The front wall of a wafer rinser's floating chamber closes a 305 mm steel bowl (2 mm wall), and the drain channel that reaches 191 mm below its axis, round a mouth ring of 295 mm outside diameter. Measured right and up from that axis, it carries 22 mm push buttons at (148, -162) and (148, -214), a reed switch at (153, 70) with M3 screws 12.5 mm above and below, a gas fitting 12 mm wide at (-152.5, -184.8), and door hinges on M6 screws at -141.5 across and -200, -169.5, 123.5 and 154 up, which run into tapped pads behind and pull with up to 120 N. It must back the cabinet's openings, from -167 to 167.5 across and -233.5 to 165 up, within free room from -215 to 171 and -241 to 189, and meets water and nitrogen at 60 °C; 200 are needed a year.

One flat blank can carry everything at the chamber's front, so I laser-cut it from 3 mm sheet. 316L stands the water and warm gas without rust, and it is brushed because it shows through the cabinet.

- **Outline:** 343 x 414 mm backs every opening. On the right it passes the button openings by only 0.5 mm, because the cabinet's side stands 3 mm further out and the chamber floats.
- **Mouth:** the 295.2 mm hole leaves 0.1 mm round the ring, which centres it for welding.
- **Hinges:** an M6 thread would have three turns in 3 mm. The screws therefore pass through 6.6 mm holes into the pads behind.
- **Switch:** its M3 screws find six turns in the sheet, so their holes are tapped. Between them is a 12 mm square window.
- **Other holes:** 22.3 mm for the buttons and 13 mm for the gas fitting.

The model, in FreeCAD:

```python
"""Face plate."""

import FreeCAD as App
import Part
from FreeCAD import Vector

CLEAR = {3: 3.4, 4: 4.5, 5: 5.5, 6: 6.6, 8: 9}
STOP_AT, START_AT = (148, -162), (148, -214)
HINGE_U = -152.5
HINGE_V = (-161, 115)  # the blocks' faces toward the door
HINGE_SCREW_U = -141.5
HINGE_SCREW_V = (8.5, 39)
HINGE_SCREWS = [(HINGE_SCREW_U, v + s * d) for v, s in zip(HINGE_V, (-1, 1)) for d in HINGE_SCREW_V]
HINGE_PORT_V = sum(HINGE_SCREW_V) / 2
HINGE_PORT_HOLE = 13
HINGE_PORT_AT = (HINGE_U, HINGE_V[0] - HINGE_PORT_V)
SWITCH_AT = (153, 70)
SWITCH_SLOT = (12, 12)
SWITCH_SCREW_V = 12.5
SWITCH_SCREWS = [(SWITCH_AT[0], SWITCH_AT[1] + s * SWITCH_SCREW_V) for s in (-1, 1)]
FACE_T, FACE_U, FACE_V = 3, (-175, 168), (-238, 176)
RING_D = 295
BUTTON_HOLE = 22.3


def drill(d, depth, places=((0, 0),)):
    return [Part.makeCylinder(d / 2, depth, Vector(u, v, 0)) for u, v in places]


def pad(size, radius, length, at=(0, 0)):
    """A rectangle with round corners, extruded."""
    corner = Vector(at[0] - size[0] / 2, at[1] - size[1] / 2, 0)
    box = Part.makeBox(size[0], size[1], length, corner)
    return box.makeFillet(radius, [e for e in box.Edges if e.BoundBox.ZLength > length / 2])


plate = pad(
    (FACE_U[1] - FACE_U[0], FACE_V[1] - FACE_V[0]), 4, FACE_T,
    (sum(FACE_U) / 2, sum(FACE_V) / 2),
)
holes = drill(RING_D + 0.2, FACE_T)
holes += drill(BUTTON_HOLE, FACE_T, [STOP_AT, START_AT])
holes += drill(CLEAR[6], FACE_T, HINGE_SCREWS)
holes += drill(HINGE_PORT_HOLE, FACE_T, [HINGE_PORT_AT])
holes.append(pad(SWITCH_SLOT, 1.5, FACE_T, SWITCH_AT))
holes += drill(3, FACE_T, SWITCH_SCREWS)

result = plate.cut(holes)
Part.show(result)
```
